Design the sliding block that holds one driven wheel of a 63 kg indoor robot. Datum: the axle's centre, midway between two upright guide rods.

- Two ball bushings, 21 mm outside, stand at 45 mm ahead and behind. Circlips on them hold the block between faces 51.7 and 95.3 mm above the axle.
- The fixed axle is 16.8 mm round with level flats 15 mm apart. It comes in from below and must not turn under 12 N·m.
- A separate cap will press the axle up with two M6 screws, 16 mm ahead and behind.
- The tyre's middle is 41 mm outboard; worst wheel load 310 N upward.
- The block travels 14 mm down and 11 mm up. Its lower part passes a floor opening 52 mm long.
- The wheel's turning face is 16 mm outboard. Screw heads on it, 70.5 mm from the axle's centre, stand 1.65 mm nearer to the block.
- Damp floors. 2,000 a year.

Bushings and axle must stay square to each other, so one block of 6061-T6 is milled from flat bar: bores from above, leg from below. Anodising protects it from damp.

The upper body is 120 x 25.4 x 43.2 mm. That height leaves 0.4 mm between the circlips. The 25.4 mm bar leaves 2.2 mm of wall beside each 21 mm bore and keeps clear of the wheel, by 1.65 mm at its screw heads.

From it a leg 48 mm long reaches down to the axle, with 2 mm to spare at each end of the floor opening. A 17 mm slot, open below, takes the axle, and its flat roof bears on the upper flat. The leg stops 0.5 mm short of the lower flat, so the cap clamps the axle and not the leg.

Strength isn't the limit. 310 N x 41 mm is 12.7 N·m, and the two prongs beside the slot have 3,300 mm³, so they see about 4 MPa. The M6 threads are 15 mm deep, as aluminium needs the length.

The model, in build123d:

```python
"""Wheel carrier; z = 0 is the ground, 85 mm under the axle's centre."""

import math
from build123d import *

SKIN = 1.52
PITCH = {3: 0.5, 4: 0.7, 5: 0.8, 6: 1}
UNDER_Z = 110
WHEEL_D = 170
AXLE_Z = WHEEL_D / 2
GUIDE_Y = 45
REBOUND = 14
BUFFER = 6
BUSHING = (12, 21, 57)
CLIP_SPAN = 46
CLIP = (26, 1.2)
CARRIER = (25.4, 120, 43.2)
LEG_WIDTH = 48
CAP_SCREW_Y = 16
CAP_THREAD = 15
BUSHING_Z = UNDER_Z + BUFFER + REBOUND
CLIP_ZS = (BUSHING_Z + (BUSHING[2] - CLIP_SPAN) / 2, BUSHING_Z + (BUSHING[2] + CLIP_SPAN) / 2 - CLIP[1])
CARRIER_Z = CLIP_ZS[1] - CARRIER[2]
BEARING = (17, 35, 10)  # 6003
AXLE_FLATS = 15
DOWN = (0, 0, -1)
LEFT = (1, 0, 0)
STANDING = (Align.CENTER, Align.CENTER, Align.MIN)
HANGING = (Align.CENTER, Align.CENTER, Align.MAX)


def at_x(x):
    """The side view (y, z) at x."""
    return Plane.YZ.offset(x)


def at_z(z):
    return Plane.XY.offset(z)


def outline(*corners):
    """A face through corners (u, v) or (u, v, radius)."""
    area = sum(a[0] * b[1] - b[0] * a[1] for a, b in zip(corners, corners[1:] + corners[:1]))
    corners = corners if area > 0 else corners[::-1]
    face = Face(Wire.make_polygon([c[:2] for c in corners]))
    for u, v, radius in (c for c in corners if len(c) == 3):
        face = face.fillet_2d(radius, [face.vertices().sort_by_distance((u, v, 0))[0]])
    return face


def panel(u0, u1, v0, v1, radius=0):
    return outline(*((u, v, radius) if radius else (u, v) for u, v in ((u0, v0), (u1, v0), (u1, v1), (u0, v1))))


def window(plane, face, depth=2 * SKIN):
    extrude(plane * face, amount=depth, both=True, mode=Mode.SUBTRACT)


def holes(plane, places, d, depth=2 * SKIN):
    with Locations(plane), Locations(*places):
        Cylinder(d / 2, 2 * depth, mode=Mode.SUBTRACT)


def drill_depth(size, thread):
    return thread + 2 * PITCH[size]


def tapped(plane, places, size, thread):
    """Blind threads under the plane, each with its core hole and drill point."""
    core, depth = (size - PITCH[size]) / 2, drill_depth(size, thread)
    with Locations(plane), Locations(*places):
        Cylinder(size / 2, thread, align=HANGING, mode=Mode.SUBTRACT)
        Cylinder(core, depth, align=HANGING, mode=Mode.SUBTRACT)
        with Locations((0, 0, -depth)):
            Cone(0, core, core / math.tan(math.radians(59)), align=HANGING, mode=Mode.SUBTRACT)


LEG_Z = AXLE_Z - AXLE_FLATS / 2 + 0.5  # the cap bears on the axle, half a millimetre short of the leg
AXLE_SEAT_Z = AXLE_Z + AXLE_FLATS / 2

with BuildPart() as carrier:
    with Locations((0, 0, CARRIER_Z)):
        Box(*CARRIER, align=STANDING)
        Box(CARRIER[0], LEG_WIDTH, CARRIER_Z - LEG_Z, align=HANGING)
    window(at_x(0), panel(-BEARING[0] / 2, BEARING[0] / 2, LEG_Z, AXLE_SEAT_Z), CARRIER[0])
    holes(at_z(CARRIER_Z), [(0, GUIDE_Y), (0, -GUIDE_Y)], BUSHING[1], CARRIER[2])
    chamfer(carrier.edges().filter_by(GeomType.CIRCLE).group_by(Axis.Z)[-1], 0.3)
    tapped(Plane((0, 0, LEG_Z), LEFT, DOWN), [(0, CAP_SCREW_Y), (0, -CAP_SCREW_Y)], 6, CAP_THREAD)

result = carrier.part
```
